The pipetting arm is open along one side and needs a cover there. Use the arm's front face and underside as zero. The arm is 468 mm long and 190 mm high, and its end plates have M3 threads in their edges at 4 and 464 mm back, at heights of 25 and 170 mm.

Small motors run along the arm just inside, 1.5 mm from the plane of those edges, so nothing may stick inwards. Above the arm a circuit board sits from 73 to 173 mm back at a height of 200 mm, and it should be shielded from hands too. A shelf passes over, with fittings that hang down to 276 mm. There's no load apart from the odd knock. The cover has to come off for service. Room conditions, wiped with ethanol; 300 a year.

With motors passing 1.5 mm away and no load but the odd knock, a flat sheet does the job if it is stiff enough. I choose 5 mm 5052 aluminium, laser-cut, painted and left unbent, since any inward flange would foul the motors. A 2 mm sheet would bend too far: over the 460 mm between screws, even with the full 265 mm height helping, its stiffness is 48 x 70,000 x 177 / 460³ = 6.1 N/mm, so about 9 N at the middle closes the 1.5 mm gap. It would spring back, but a knock can come while the motors travel. At 5 mm the stiffness is 6.1 x (5 / 2)³ = 95 N/mm, and a 50 N knock at the middle bends the sheet about 0.5 mm. The cover then weighs 1.6 kg, 1 kg more than at 2 mm.

The extra thickness lies outwards. At the end of its travel on this side, the arm comes up to the front panel's gas spring. A full lower front corner would stop only 2.6 mm short of it, with a soft buffer as the stop. So 8 x 18 mm is clipped off that corner, where only the end plate lies behind.

Apart from that corner, the lower part matches the arm, 468 x 190 mm. Behind the first 68 mm the sheet rises to 265 mm, which screens the circuit board from just ahead of its front edge and leaves 11 mm under the shelf's fittings. This upper part is left whole. With a row of eight windows, 22 mm wide at 30 mm pitch, the first two would lie beside the board's rear half, where a finger could reach it, and the third would start only 9 mm behind the board. Nothing here needs windows.

Four 3.4 mm holes take M3 x 12 screws, which go 7 mm into the end plates' edges. Because the screws enter only the end plates, none reaches the motors' path, and removing four of them opens the whole side.

The model, in OpenSCAD:

```openscad
// Tip arm side. y runs back and z up: the arm's front face is at y = 22,
// its underside at z = 430, and the sheet's inner face at x = 0.

$fn = 96;

CLEAR_3 = 3.4;
NOSE_Y = 22;
ARM_BACK = 490;
ARM_TOP = 620;
ARM_SCREW_Z = [455, 600];
ARM_SCREW_Y = [26, 486];
ARM_COVER_T = 5;  // keeps a knock off the motors
TIPS_LOW = 430;
CLIP = [8, 18];  // off the lower front corner, clear of the gas spring

module side_profile() {
    difference() {
        polygon([
            [NOSE_Y, TIPS_LOW + CLIP[1]], [NOSE_Y + CLIP[0], TIPS_LOW],
            [ARM_BACK, TIPS_LOW], [ARM_BACK, 695],
            [90, 695], [90, ARM_TOP], [NOSE_Y, ARM_TOP]
        ]);
        for (y = ARM_SCREW_Y, z = ARM_SCREW_Z)
            translate([y, z]) circle(d = CLEAR_3);
    }
}

translate([-ARM_COVER_T, 0, 0])
    rotate([90, 0, 90])
        linear_extrude(ARM_COVER_T) side_profile();
```
